A powered arm swings inside a vehicle box. This piece holds its drive on the front wall and takes the drive's whole reaction, up to 150 N m.

Datum is the swing axis, which runs level and parallel to the wall.

- Wall: inner face 64.6 mm in front of the axis. Two M5 screws come through it, 16.6 mm below and 53.4 mm above the axis, and reach 12 mm past the face. Both lie 8 mm from the reducer's seat, towards the motor.
- Reducer, on one side: body 90 mm across and 27.5 mm long behind a 115 mm flange, with twelve M4 screws on a 102 mm circle.
- Motor housing, on the other side: flange 113 mm across, held by the same twelve screws. The reducer's body must reach through and centre it too.
- Shocks of 10 g; -40 to +49 °C.
- Quantity: 60 a year.

One plate between the two flanges is the shortest path from drive to wall. At 16 mm thick, it leaves 11.5 mm of the reducer's body to centre the motor housing. The bore is 90.02 mm, a close fit. Its 0.4 mm lead-in is on the reducer's side, where the body enters; on the motor's side it would leave the body to start over a square edge.

The foot's height sets the screw load. It runs from 60 mm below the axis to 62 mm above. At 150 N m the plate levers on its upper end, and the farther M5 sees about 150/0.0795 = 1.9 kN, on 12 mm of thread in aluminium.

The side away from the wall is rounded at 55 mm, following the flanges. It keeps about 15 mm of metal outside the bore for the screw circle.

It is milled from 6061-T6 in two set-ups. The two wall threads are drilled from the side in a jig, and the piece is anodised. The lower thread's hole is 14.8 mm deep. If the nearest two of the twelve 4.5 mm screw holes lay 15° above and below the axis, it would break into the lower one about 13 mm down, which can pull the drill and tap aside. So the ring is turned by 15°: one hole lies level with the axis, and 6 mm of metal stays between the thread's hole and the nearest screw hole.

The motor housing's designer is asked to have the housing and the reducer fitted turned by the same 15°. Neither changes its shape; the housing's cable gland then points 15° below level.

The model, in CadQuery:

```python
"""Swing bracket. The swing axis is z, from the reducer's seat towards the motor; x points away from the wall, and y up."""

import math
import cadquery as cq

PITCH = {1.6: 0.35, 2: 0.4, 2.5: 0.45, 3: 0.5, 4: 0.7, 5: 0.8, 6: 1, 8: 1.25, 10: 1.5}
CLEARANCE = {1.6: 1.8, 2: 2.4, 2.2: 2.6, 2.5: 2.9, 3: 3.4, 4: 4.5, 5: 5.5, 6: 6.6, 8: 9}
LEAD = 0.4  # lead-in chamfer
DEPTH = 650
END_WALL = 8
IN_Y = DEPTH / 2 - END_WALL
PITCH_Y, PITCH_Z = -182, 417
ARM = 150
ARM_ANGLE = 62
SWING_Y, SWING_Z = PITCH_Y - ARM * math.cos(math.radians(ARM_ANGLE)), PITCH_Z - ARM * math.sin(math.radians(ARM_ANGLE))
SWING_BRACKET_THICK = 16
SWING_CIRCLE, SWING_SCREW, SWING_BODY = 102, 4, 90
WALL_SCREW, WALL_SCREW_LONG = 5, 20
WALL_OFF = -IN_Y - SWING_Y  # the front wall, from the swing axis

# The plate, with a close bore that has a lead-in at its lower mouth, where the reducer enters
bracket = (
    cq.Workplane("XY", origin=(WALL_OFF, -60, 0))
    .box(60 - WALL_OFF, 122, SWING_BRACKET_THICK, centered=False)
    .faces("<Z")
    .workplane(origin=(0, 0, 0))
    .hole(SWING_BODY + 0.02)
    .faces("<Z")
    .edges("%CIRCLE")
    .chamfer(LEAD)
    .edges("|Z and >X")
    .fillet(55)
)

# Clearance holes for the screws through the joint's flange
flange_holes = (
    cq.Workplane("XY")
    .polarArray(SWING_CIRCLE / 2, 0, 360, 12)
    .circle(CLEARANCE[SWING_SCREW] / 2)
    .extrude(SWING_BRACKET_THICK)
)

# Threads for the screws through the front wall, drilled past their tips
thread_deep = WALL_SCREW_LONG - END_WALL + round(3.5 * PITCH[WALL_SCREW], 1)
wall_threads = (
    cq.Workplane("YZ", origin=(WALL_OFF, 0, 0))
    .pushPoints([(z - SWING_Z, SWING_BRACKET_THICK / 2) for z in (268, 338)])
    .circle(WALL_SCREW / 2)
    .extrude(thread_deep)
)

result = bracket.cut(flange_holes).cut(wall_threads)
```
